- Fixed fork that carries a drone's camera yoke and lets it roll 25° each way. It also holds the roll servo.
- Datum: the roll axis, y toward the tail, z up, in mm.
- Above: a flat plate with its underside at z 27 and 2.4 mm screw holes at (±15, −7) and (±15, 19).
- Under that plate, over the servo's wall: a damping ball's lip at (32, 27), 8.4 across and down to z 25.5, and a cable tie at x 31.5 to 41, y 27, which hangs to z 20.8.
- The rolling hub, 24 across, fills y −8 to 16. Tubes of 10 mm leave it sideways at y 0, in 14 mm sockets.
- Bearings 4 × 9 × 4 at both ends, fitted from outside, with inner faces at y −10 and 18.
- Gear on the hub: 50 across its tips, y 10 to 13, with six 9 mm holes on a 31 mm circle, one of them in line with each tube.
- Servo: body 22.8 × 12.2, screw holes 27.8 apart. Its ears seat at y 25, and its shaft points forward at x 30.9, z 8.3. It should come out with its lead attached.
- Load: 0.67 kg at 4 g on landing, and 56 N at the gear teeth.
- 100 a year.

The bracket has walls in two directions, bosses and a notch, and only 100 are needed, so it is sintered in nylon. A 1 mm lip behind each bearing stops it, so a reamer for the seats can't pass from one to the other. The lips' 7.6 mm holes are therefore reamed first, in one pass, and guide a piloted reamer that opens each seat from outside to 9.02 mm, a slip fit for retaining compound.

The front wall is 6 mm thick, enough for the lip and the 4 mm bearing. The rear wall stands at y 25, where the servo's ears seat, and a boss reaches forward from it to carry the second bearing close to the hub. The bearings' centres are 32 mm apart and share 26 N on landing.

The top flange is 3 mm thick, so its underside is at z 24, while the gear reaches 25. A 23 × 28 mm window lets the gear's crown through, 2 mm under the plate.

The servo's notch is open at the bottom, so the servo slides in with its lead. Bosses 6 mm deep take its screws. The inner screw lies behind the gear, 14.3 mm from the roll axis. To take the servo out, roll the yoke 25° down on the servo's side, draw the pinion off forward and reach that screw through a hole in the gear.

The model, in FreeCAD:

```python
"""Roll bracket. The fork in which the yoke rolls, with the roll servo's wall."""

import math

import FreeCAD as App
import Part
from FreeCAD import Vector

GAP, PLATE_T = 12, 2  # half the gap between the airframe's two plates, and a plate's thickness; RELEASE_Z, HANGER_Z and ROLL_Z are heights from the middle of that gap
DECK = GAP + PLATE_T
PILOT_22 = 1.7
PILOT_22_DEEP = 7
BEARING_D = 9
BONDED_SEAT = BEARING_D + 0.02
SPACER_T = 1
RAIL_H = 9
DAMPER_GAP = 11
RELEASE_Z = -DECK - RAIL_H - PLATE_T  # underside of the plate above the damping balls; HANGER_Z is that of the plate below them, which carries this bracket
HANGER_Z = RELEASE_Z - DAMPER_GAP - PLATE_T
ROLL_Z = -65
MODULE = 1
GEAR_TEETH = 48
ROLL_TEETH = 16
GEAR_T = 3
ROLL_CENTRES = MODULE * (GEAR_TEETH + ROLL_TEETH) / 2  # the servo slides on its slotted ears to set the mesh
ROLL_SERVO_ANGLE = 15
SERVO_L = 22.8
SERVO_W = 12.2
SERVO_AXIS = 6.1
SERVO_HOLES = (-19.2, 8.6)
SERVO_BOSS = 6
GEAR_Z = 12
HUB_FRONT = -9
HUB_GEAR = 10
HUB_BACK = 17
LIP_HOLE = 7.6
BRACKET_SCREWS = [(x, y) for x in (-15, 15) for y in (-7, 19)]


def polar(r, angle):
    return r * math.cos(math.radians(angle)), r * math.sin(math.radians(angle))


FORWARD = App.Rotation(Vector(1, 0, 0), 90)  # turns z to -y
BACKWARD = App.Rotation(Vector(1, 0, 0), -90)  # turns z to +y

servo_x, servo_z = polar(ROLL_CENTRES, ROLL_SERVO_ANGLE)
ROLL_SERVO = App.Placement(Vector(servo_x, HUB_GEAR + GEAR_T + GEAR_Z, servo_z), FORWARD)


def outline(points):
    """A face through the points."""
    return Part.Face(Part.makePolygon(points + points[:1]))


def bored(x, y, z, d, depth):
    """A round hole's room, from z upward, or downward if depth is negative."""
    return Part.makeCylinder(d / 2, abs(depth), Vector(x, y, min(z, z + depth)))


def servo_bosses():
    return [bored(x, 0, 0, 5, -SERVO_BOSS) for x in SERVO_HOLES]


def servo_room():
    """Pilot holes and a notch, in the servo's own axes: z along its shaft, y up. Its ears lie on z = 0, and it slides in from below with its lead."""
    window = Part.makeBox(SERVO_L + 0.6, 2 * SERVO_W, SERVO_BOSS, Vector(SERVO_AXIS - SERVO_L - 0.3, 0.25 - 1.5 * SERVO_W, -SERVO_BOSS))
    return [window, *[bored(x, 0, 0, PILOT_22, -SERVO_BOSS) for x in SERVO_HOLES]]


def bearing_room(wall):
    """Seat for a 684 bearing that is bonded in from outside, against a lip on the wall's inner face at z = 0."""
    r = BONDED_SEAT / 2
    return [
        bored(0, 0, 0, LIP_HOLE, wall),
        bored(0, 0, SPACER_T, BONDED_SEAT, wall - 0.3 - SPACER_T),
        Part.makeCone(r, r + 0.3, 0.3, Vector(0, 0, wall - 0.3)),
    ]


ROLL_BEARINGS = [App.Placement(Vector(0, HUB_FRONT, 0), FORWARD), App.Placement(Vector(0, HUB_BACK, 0), BACKWARD)]  # z points outward
SERVO_WALL = 4.5
ROLL_WALLS = [6, ROLL_SERVO.Base.y + SERVO_WALL - HUB_BACK]

top, wall = HANGER_Z - ROLL_Z, ROLL_SERVO.Base.y

# front wall
front_hub = Part.makeCylinder(7.5, ROLL_WALLS[0], Vector(0, HUB_FRONT, 0), Vector(0, -1, 0))
front_points = [(-7.2, 2), (7.2, 2), (12, top), (-12, top)]
front_wall = outline([Vector(x, HUB_FRONT, z) for x, z in front_points]).extrude(Vector(0, -ROLL_WALLS[0], 0))

# the roll servo's wall
back_hub = Part.makeCylinder(7.5, ROLL_WALLS[1], Vector(0, HUB_BACK, 0), Vector(0, 1, 0))
back_points = [(-7.2, 2), (0, -1), (44, -0.5), (44, 17), (41, top - 6.8), (30, top - 6.8), (23, top), (-19, top), (-19, top - 5)]
back_wall = outline([Vector(x, wall, z) for x, z in back_points]).extrude(Vector(0, SERVO_WALL, 0))

# top plate, with a rounded opening
plate = Part.makeBox(38, wall - HUB_FRONT + 6, 3, Vector(-19, HUB_FRONT - 6, top - 3))
opening = Part.makeBox(23, wall - HUB_FRONT - 6, 3, Vector(-11.5, HUB_FRONT + 3, top - 3))
opening = opening.makeFillet(3, [e for e in opening.Edges if e.BoundBox.ZLength > 2])
plate = plate.cut(opening)

screw_bosses = [bored(x, y, top, 6, -PILOT_22_DEEP - 1) for x, y in BRACKET_SCREWS]
screw_pilots = [bored(x, y, top, PILOT_22, -PILOT_22_DEEP - 1) for x, y in BRACKET_SCREWS]

bosses = [boss.transformed(ROLL_SERVO.toMatrix()) for boss in servo_bosses()]
bracket = front_wall.multiFuse([front_hub, back_wall, back_hub, plate, *screw_bosses, *bosses]).removeSplitter()

rooms = [room.transformed(place.toMatrix()) for place, depth in zip(ROLL_BEARINGS, ROLL_WALLS) for room in bearing_room(depth)]
rooms += [room.transformed(ROLL_SERVO.toMatrix()) for room in servo_room()]
for room in screw_pilots + rooms:
    bracket = bracket.cut(room)

result = bracket.removeSplitter()
Part.show(result)
```
